- Links a robot's roll gear to its bend gear; nested shafts and bevel gears run in oil inside. 3 kNm peak; 2,000 yearly.
- Datum: wrist centre; x forward (roll), y left (bend), z up, mm.
- Roll gear, x −241: Ø172, ten M10 on Ø148; Ø88 × 10 seal carrier.
- Bend gear, y 52: Ø172, ten M10 on Ø136.
- Shaft cartridge, y −52: Ø50, grooved at y −42 for a locking screw.
- Sealing cap, x 54: Ø80 × 10.
- Shaft bearing Ø47 × 12 from x −84; seal Ø40 × 7 from x −93.
- Bevel gears at the centre sweep Ø78.
- Buffer pads (−160, 0, ±42): M5 at y ±24.
- Gauge notches, facing left: (−233, 95.5, 0), (−138, 55, 0).
- Ahead of the bend axis, stay within radius 71 up to y 30, and within 100 beyond.

The gears inside need 80 mm, and the part swinging round the neck leaves little more outside. The walls round the gears can only be 5 to 9 mm, so I use ductile iron. The buffers' flats leave the waist 84 mm across. Taken as an 84/68 mm tube, 3 kNm gives about 90 MPa in bending or 45 in twist, which ductile iron bears, as its common grades yield at 250 MPa or more.

It is sand-cast round a T-shaped core, then milled and bored from six sides.

- The rear flange is 19 mm thick. It is faced behind down to a Ø129 collar, so the M10 heads sit flat.
- A recess 3 mm deep centres each gear's output.
- Bearing and seal seats lie in one line, reached from the front opening that the cap later closes.
- The cartridge's bore has a lead-in for its O-ring. Its locking screw starts on a spot face, as a drill would wander on the rounded corner.
- Two milled flats carry the buffers, and two M10 plugs serve the oil.

CAD program (CadQuery, mm):

```python
"""Wrist neck."""

import math
import cadquery as cq

X, Y, Z = cq.Vector(1, 0, 0), cq.Vector(0, 1, 0), cq.Vector(0, 0, 1)
DRAFT = math.tan(math.radians(1.5))
STOCK = 3  # left on cast faces that are machined
N7 = 0.02


def seat(at, z, x=X):
    """A place at a point, with its z and x along two directions."""
    return cq.Location(cq.Plane(at, x, z))


def up(place, z):
    return place * cq.Location((0, 0, z))


def ring(place, circle, count, start=0):
    """Places on a bolt circle."""
    return [place * cq.Location((0, 0, 0), (0, 0, 1), start + 360 * k / count) * cq.Location((circle / 2, 0, 0))
            for k in range(count)]


AHEAD = seat((0, 0, 0), X, Y)  # z forward


def turned(profile, place):
    """A round piece from points (diameter, z) or (diameter, z, radius)."""
    piece = (
        cq.Workplane("XZ")
        .polyline([(p[0] / 2, p[1]) for p in profile])
        .close()
        .revolve(360, (0, 0, 0), (0, 1, 0))
    )
    for d, z, radius in [p for p in profile if len(p) == 3]:
        piece = piece.edges("%CIRCLE").filter(
            lambda e: abs(e.radius() - d / 2) < 1e-4 and abs(e.Center().z - z) < 1e-4
        ).fillet(radius)
    return piece.val().moved(place)


def blend(rows, spans, s):
    rates = [[(v - u) / h for u, v in zip(a, b)] for a, b, h in zip(rows, rows[1:], spans)]
    slopes = [rates[0], *([2 * p * q / (p + q) if p * q > 0 else 0 for p, q in zip(a, b)] for a, b in zip(rates, rates[1:])), rates[-1]]
    k = 0
    while k < len(spans) - 1 and s > spans[k]:
        s, k = s - spans[k], k + 1
    t, h = s / spans[k], spans[k]
    return [(1 + 2 * t) * (1 - t) ** 2 * a + t * (1 - t) ** 2 * h * p + t * t * (3 - 2 * t) * b + t * t * (t - 1) * h * q
            for a, b, p, q in zip(rows[k], rows[k + 1], slopes[k], slopes[k + 1])]


def section(x, y0, y1, z0, z1, r0, r1):
    """A rounded outline across x, with corners r0 at y0 and r1 at y1; it leans in by the draft from the parting z = 0."""
    edges = []
    for z in (z1, z0):
        inner = []
        for y, r, inward in ((y1, r1, -1), (y0, r0, 1))[:: 1 if z > 0 else -1]:
            foot, corner = cq.Vector(x, y, 0), cq.Vector(x, y + inward * DRAFT * abs(z), z)
            a = corner + (foot - corner) * min(r / abs(z), 0.97)
            b = corner + Y * (inward * min(r, 0.47 * (y1 - y0)))
            pull_a, pull_b = a + (corner - a) * 0.55, b + (corner - b) * 0.55
            inner.append(b)
            if len(inner) == 1:
                edges += [cq.Edge.makeLine(foot, a), cq.Edge.makeBezier([a, pull_a, pull_b, b])]
            else:
                edges += [cq.Edge.makeLine(*inner), cq.Edge.makeBezier([b, pull_b, pull_a, a]), cq.Edge.makeLine(a, foot)]
    return cq.Wire.assembleEdges(edges)


def body(rows, count=24):
    """A smooth solid along x through rows (x, y0, y1, z0, z1, r0, r1)."""
    spans = [math.hypot(b[0] - a[0], max(abs(v - u) for u, v in zip(a[1:5], b[1:5]))) for a, b in zip(rows, rows[1:])]
    return cq.Solid.makeLoft([section(*blend(rows, spans, k * sum(spans) / (count - 1))) for k in range(count)])


LEAD, RING_LEAD = 0.7, 2  # of pilots and bearing seats, and of bores that an O-ring is pushed into


def milled(place, d, floor, top, lead=0):
    """The cutter for a round seat, with a lead-in at its mouth."""
    mouth = [(d, top + 1)]
    if lead:
        mouth = [(d, top - lead), (d + 2 * (lead + 1) * math.tan(math.radians(30)), top + 1)]
    return turned([(0, floor), (d, floor), *mouth, (0, top + 1)], place)


def through_hole(place, d, depth):
    return turned([(0, 0.2), (d, 0.2), (d, -depth), (0, -depth)], place)


def tapped_m5(place):
    """A blind M5 thread, 8 deep, with its drilled core."""
    return turned([(0, 0.2), (5, 0.2), (5, -8), (4.2, -8), (4.2, -11.6), (0, -12.86)], place)


def notch(place):
    """The cone in which a zeroing gauge finds its deepest point."""
    return turned([(0, 0.2), (8, 0.2), (8, -1.5), (0, -3.9)], up(place, 1))


PILOT = 3  # depth of the recess that centres an output
OUT_D = 172  # of the A4 and A5 reducers
NECK_HALF, NECK_FRONT = 52, 54
NECK_REAR = seat((-241, 0, 0), -X, Y)
NECK_FLANGE = 19
NECK_LEFT, NECK_RIGHT, NECK_CAP = seat((0, NECK_HALF, 0), Y), seat((0, -NECK_HALF, 0), -Y), up(AHEAD, NECK_FRONT)
TUBE_BEARING_X, TUBE_SEAL_X = -84, -93
TUBE_SEAL = (28, 40, 7)
CARRIER_D = 88
CARRIER_T = 10
NECK_ROWS = [(-230, -61, 61, -61, 61, 58, 58), (-170, -54, 54, -49, 49, 40, 40), (-110, -50, 50, -47, 47, 26, 26), (-20, -50, 50, -49, 49, 14, 14), (NECK_FRONT, -49, 49, -45, 45, 30, 30)]
NECK_PLUGS = [seat((12, 0, s * 48), Z * s) for s in (1, -1)]
A4_NOTCH = seat((-233, 95.5, 0), Y)
A5_NOTCH = seat((-138, 55, 0), Y)
A5_PADS = [seat((-160, 0, s * 42), Z * s) for s in (1, -1)]
NECK_FLAT = cq.Workplane("XY", origin=(21, 0, 0)).rect(70, 112).extrude(9).edges("|Z").fillet(12)
PAD_SCREWS = [cq.Location((0, y, 0)) for y in (-24, 24)]

neck_skin = (
    cq.Workplane(obj=body(NECK_ROWS, 12))
    .union(turned([(0, PILOT + STOCK), (196, PILOT + STOCK), (186, -NECK_FLANGE - 2), (0, -NECK_FLANGE - 22)], NECK_REAR))
    .union(turned([(0, PILOT + STOCK), (183, PILOT + STOCK), (184, -20, 4), (120, -22), (90, -40), (0, -40)], NECK_LEFT))
    .union(turned([(0, STOCK + 2), (76, STOCK), (80, -10), (0, -10)], NECK_RIGHT))
    .union(turned([(0, 0), (16, 0), (26, -8), (0, -8)], A5_NOTCH))
)

neck_rooms = [
    turned([(0, -260), (84, -260), (84, -215), (70, -170), (68, -97, 10), (34, -97), (34, -70), (81, -70, 6), (81, 41), (75, 42), (75, NECK_FRONT), (88, NECK_FRONT), (88, 105), (0, 114)], AHEAD),
    turned([(0, -30), (82, -30), (81, 20), (0, 20)], NECK_LEFT),
]

NECK_COLLAR = 129  # the flange is faced for the screws' heads down to this diameter
CARTRIDGE_GROOVE = 42  # a set screw stands in this groove of each bearing cartridge
NECK_TIP = cq.Location((0, -CARTRIDGE_GROOVE, 24))

neck_seats = [
    milled(NECK_REAR, 200, PILOT, PILOT + STOCK),
    milled(NECK_REAR, OUT_D, 0, PILOT, LEAD),
    milled(NECK_REAR, CARRIER_D, -CARRIER_T - 0.1, 0, LEAD),
    milled(NECK_CAP, 80, -14, 0, LEAD),
    milled(AHEAD, 47 - N7, TUBE_BEARING_X, -70),
    milled(AHEAD, TUBE_SEAL[1], TUBE_SEAL_X, TUBE_BEARING_X, LEAD),
    milled(NECK_LEFT, 188, PILOT, PILOT + STOCK),
    milled(NECK_LEFT, OUT_D, 0, PILOT, LEAD),
    milled(NECK_RIGHT, 84, 0, STOCK + 2),
    milled(NECK_RIGHT, 50, -22, 0, RING_LEAD / 2),
    milled(NECK_TIP, 10, 18, 25),  # a spot face on the rounded corner, where the set screw's drill starts
]

neck_holes = [
    *(through_hole(p, 11, NECK_FLANGE) for p in ring(NECK_REAR, 148, 10)),
    *(through_hole(p, 10, 23) for p in ring(NECK_LEFT, 136, 10, 18)),
    through_hole(up(NECK_TIP, 18), 5, 19),
    *(through_hole(up(p, 1), 10, 10) for p in NECK_PLUGS),  # for the wrist's M10 x 1 oil plugs
    *(tapped_m5(a * p) for a in A5_PADS for p in PAD_SCREWS),
    notch(A4_NOTCH),
    notch(A5_NOTCH),
]

facing = turned([(NECK_COLLAR, 0), (210, 0), (210, -10), (NECK_COLLAR, -10)], up(NECK_REAR, -NECK_FLANGE))
flats = [NECK_FLAT.val().moved(p) for p in A5_PADS]

result = neck_skin
for tool in [*neck_rooms, facing, *flats, *neck_seats, *neck_holes]:
    result = result.cut(tool, clean=False)
```
